A robot's vertical arm slides in two guide blocks. This part holds the blocks on a crosswise slide.

- Datum: the slide's top face, on the arm's centreline; y across, z up.
- The blocks are size 20, 44 mm wide, with centres at z = 42.75 and 142.25 on one vertical face. Each has four M5 threads, 36 mm apart in z and 32 mm in y.
- The slide has M6 threads at y = −55 and 45.5, in rows 6.5 and 18.5 mm behind that face.
- A belt clamp 31 mm wide stands on the part at y = 45.5, its underside at z = 29. Its screws pass through into the slide.
- An M12 switch looks forward at y = −31, z = 14.
- A bracket stands 32 mm behind the face.
- A 6 mm plate on the arm comes down beside the part, at y = 23 to 29 and as low as z = 72.
- Moments: 160 N m in the plane of the face, 40 N m square to it, reversing.
- 600 a year, dry hall.

I want one solid piece between blocks and slide, because any give here is multiplied at the end of a long arm. A bent bracket would need ribs. A profile cut by laser from 25 mm S235 plate needs none, and it leaves 7 mm to the bracket behind.

The shape is an inverted T. The foot is 121 mm long and 29 mm high, so that the belt clamp sits on it and shares its screws. The two pairs of M6 are 100 mm apart and take the 160 N m as 1.6 kN a pair. The upper part is as wide as the blocks, 44 mm, and may not be wider: the plate on the arm passes its side with 1 mm to spare. Its weakest section runs through a pair of screw holes. There the large moment gives at most 33 MPa and the 40 N m gives 12 MPa.

Both broad faces are ground flat and parallel, as two blocks on rolled plate would bind on their rail, and the robot's second arm takes the same piece turned half round, with its blocks on the other face. The few tenths of a millimetre that they lose together do no harm. The foot is ground square to them, so that the arm hangs plumb. The holes are drilled in a jig, with a 12.5 mm one for the switch. Zinc plating protects it without covering the seats in paint.

The part in CadQuery (millimetres):

```python
"""Upright. It carries the arm's guide blocks; the robot's second arm takes the same piece, turned about z.

Here the slide's top face lies at z = 86, and the face for the blocks at x = -98, looking toward +x.
"""

import cadquery as cq

BLOCK = {15: (28, 4.3, 34, 61.4, 39.4, 26, 26, 5), 20: (30, 4.6, 44, 77.5, 50.5, 36, 32, 6)}
CROSS_SEAT = 46
SLIDE_T = 12
SLIDE_Z0 = CROSS_SEAT + BLOCK[15][0]
SLIDE_Z1 = SLIDE_Z0 + SLIDE_T
LIFT_BLOCKS_Z, UPRIGHT_T, UPRIGHT_FOOT = (128.75, 228.25), 25, 115
ARM_TOP_Z = -20
STAGE_X0 = -68
UPRIGHT_X = STAGE_X0 - BLOCK[20][0]
LOOP_Y = 45.5
DOG_Z = 120
CLEAR = {3: 3.4, 4: 4.5, 5: 5.5, 6: 6.6, 8: 9, 10: 11, 12: 13.5, 16: 17.5}

UPRIGHT_SCREWS = [(x, -55) for x in (-116.5, -104.5)]
SLIDE_CLAMP_SCREWS = [(x, LOOP_Y) for x in (-116.5, -104.5)]
along, across = BLOCK[20][5:7]
LIFT_BLOCK_SCREWS = [(j * across / 2, z + i * along / 2) for z in LIFT_BLOCKS_Z for i in (-1, 1) for j in (-1, 1)]
ARM_SWITCH = (-31, ARM_TOP_Z + DOG_Z)

top, half = LIFT_BLOCKS_Z[1] + 30, BLOCK[20][2] / 2

upright = (
    cq.Workplane("YZ", origin=(UPRIGHT_X - UPRIGHT_T, 0, 0))
    .polyline([
        (-63, SLIDE_Z1), (58, SLIDE_Z1), (58, UPRIGHT_FOOT), (half, UPRIGHT_FOOT),
        (half, top), (-half, top), (-half, UPRIGHT_FOOT), (-63, UPRIGHT_FOOT),
    ])
    .close()
    .extrude(UPRIGHT_T)
)
upright = upright.edges("|X and >Z").fillet(4)
upright = upright.edges(
    cq.selectors.BoxSelector(
        (UPRIGHT_X - UPRIGHT_T, -half - 1, UPRIGHT_FOOT - 1),
        (UPRIGHT_X, half + 1, UPRIGHT_FOOT + 1),
    )
).fillet(6)

upright = (
    upright.faces(">X").workplane(origin=(0, 0, 0))
    .pushPoints(LIFT_BLOCK_SCREWS)
    .hole(CLEAR[5])
)
upright = (
    upright.copyWorkplane(cq.Workplane("XY", origin=(0, 0, UPRIGHT_FOOT)))
    .pushPoints(UPRIGHT_SCREWS + SLIDE_CLAMP_SCREWS)
    .hole(CLEAR[6])
)
upright = (
    upright.faces(">X").workplane(origin=(0, 0, 0))
    .pushPoints([ARM_SWITCH])
    .hole(12.5)
)

result = upright
```
